- Carries the pneumatic tyre of a sewer crawler's wheel. A separate ring forms the inner flange, so the tyre slides on from the side.
- Datum: the ring's outer face, outward positive.
- Ring: 102 mm outside, 60 mm bore, from -4 to 0. It must be centred by this part.
- Tyre: 92 mm bead seat, 38 mm between flanges.
- Valve: fixed to the tube, 7.7 mm thick. It leaves inward at 16, bends outward at 33 mm radius and ends, capped, at 38. It needs shelter from the pipe wall. Its foot is a patch on the tube, 24 mm square and 1.5 mm thick.
- Hub: five tapped M3 holes on a 24 mm radius. A spring washer lies on it, with its outer face at -2.1.
- The wheel bolt's head, two spring pawls and a shoulder of the hub need 15.7 mm radius free.
- Load: 70 N at the tyre's middle, 10.2 N m of drive.
- 240 a year; grit and sewage.

The rim is round but for a few holes, so I turn it from aluminium 6061 and anodise it black against sewage. The low weight helps whoever lifts the machine.

The bead seat is a 4 mm wall, 92 mm across, ending in a 102 mm flange from 38 to 42. Inside it an 84 mm well is open to the outside. The valve stands in this well and ends 4 mm short of the rim's edge, so the wall of the pipe can't catch it.

A 3 mm web joins the wall to a thicker centre, which has a 32 mm eye for bolt and pawls. A 59.94 mm spigot behind the web centres the ring and reaches to the spring washer.

The bent valve can't be threaded through a hole with the tyre on. Its 8.5 mm hole is therefore slotted through to the inner edge, and tyre, tube and valve slide on together. The valve's 24 mm patch bridges the slot and keeps the tube out of it. Five M3 screws pass the drive: 10.2 / 0.024 / 5 = 85 N each.

CAD program (CadQuery, mm):

```python
"""Rim. Axis Z, outward positive; the datum, the ring's outer face, lies at z = 115."""

import cadquery as cq

CLEAR = {1.6: 1.8, 2: 2.4, 2.5: 2.9, 3: 3.4, 4: 4.5, 6: 6.6}
HEAD_BORE = {2: 4.2, 2.5: 5.0, 3: 6.0, 4: 7.5}
LEAD_IN = 0.3
PILOT_D = 60
SPRING_OUT = 112.6
SPRING_T = 0.3
RIM_OUT, RIM_FLANGE_D, RIM_FLANGE_T, BEAD_D, WELL_D, WELL_FLOOR = (115, 157), 102, 4, 92, 84, 118
RIM_PAD_D, RIM_PAD_OUT, RIM_EYE_D, RIM_SCREW_R, RIM_SCREWS, RIM_SCREW_SEAT, RIM_CHAMFER = 64, 120, 32, 24, 5, 117, 0.8
VALVE_HOLE = 8.5
VALVE_OUT = 131
VALVE_R = 33


def half_section(*corners):
    """The half section of a turned piece from corners (r, z); a third number chamfers that corner."""
    points = []
    for before, corner, after in zip(corners[-1:] + corners[:-1], corners, corners[1:] + corners[:1]):
        here = cq.Vector(corner[:2])
        if len(corner) > 2:
            points += [here + (cq.Vector(other[:2]) - here).normalized() * corner[2] for other in (before, after)]
        else:
            points.append(here)
    return cq.Workplane("XZ").polyline(points).close()


(inner, outer), pilot = RIM_OUT, PILOT_D / 2 - 0.03
rim = half_section(
    (RIM_EYE_D / 2, SPRING_OUT + SPRING_T),
    (pilot, SPRING_OUT + SPRING_T, LEAD_IN),
    (pilot, inner),
    (BEAD_D / 2, inner, 0.8),
    (BEAD_D / 2, outer - RIM_FLANGE_T),
    (RIM_FLANGE_D / 2, outer - RIM_FLANGE_T, 0.8),
    (RIM_FLANGE_D / 2, outer, 0.6),
    (WELL_D / 2, outer, 0.6),
    (WELL_D / 2, WELL_FLOOR),
    (RIM_PAD_D / 2, WELL_FLOOR),
    (RIM_PAD_D / 2, RIM_PAD_OUT, RIM_CHAMFER),
    (RIM_EYE_D / 2, RIM_PAD_OUT, 0.6),
).revolve(360, (0, 0, 0), (0, 1, 0))

rim = (
    rim.copyWorkplane(cq.Workplane("XY", origin=(0, 0, RIM_PAD_OUT)))
    .polarArray(RIM_SCREW_R, 180 / RIM_SCREWS, 360, RIM_SCREWS)
    .cboreHole(CLEAR[3], HEAD_BORE[3], RIM_PAD_OUT - RIM_SCREW_SEAT)
)

valve_hole = cq.Workplane("YZ", origin=(WELL_D / 2 - 2, 0, VALVE_OUT)).circle(VALVE_HOLE / 2).extrude(8)

# The valve's hole is slotted through to the split face, so that tyre, tube and valve slide on together; the rim ring shuts it
valve_slot = (
    cq.Workplane("XY", origin=((VALVE_R + BEAD_D / 2) / 2, 0, VALVE_OUT))
    .slot2D(BEAD_D / 2 - VALVE_R + VALVE_HOLE, VALVE_HOLE)
    .extrude(SPRING_OUT - VALVE_OUT)
)

result = rim.cut(valve_hole).cut(valve_slot)
```
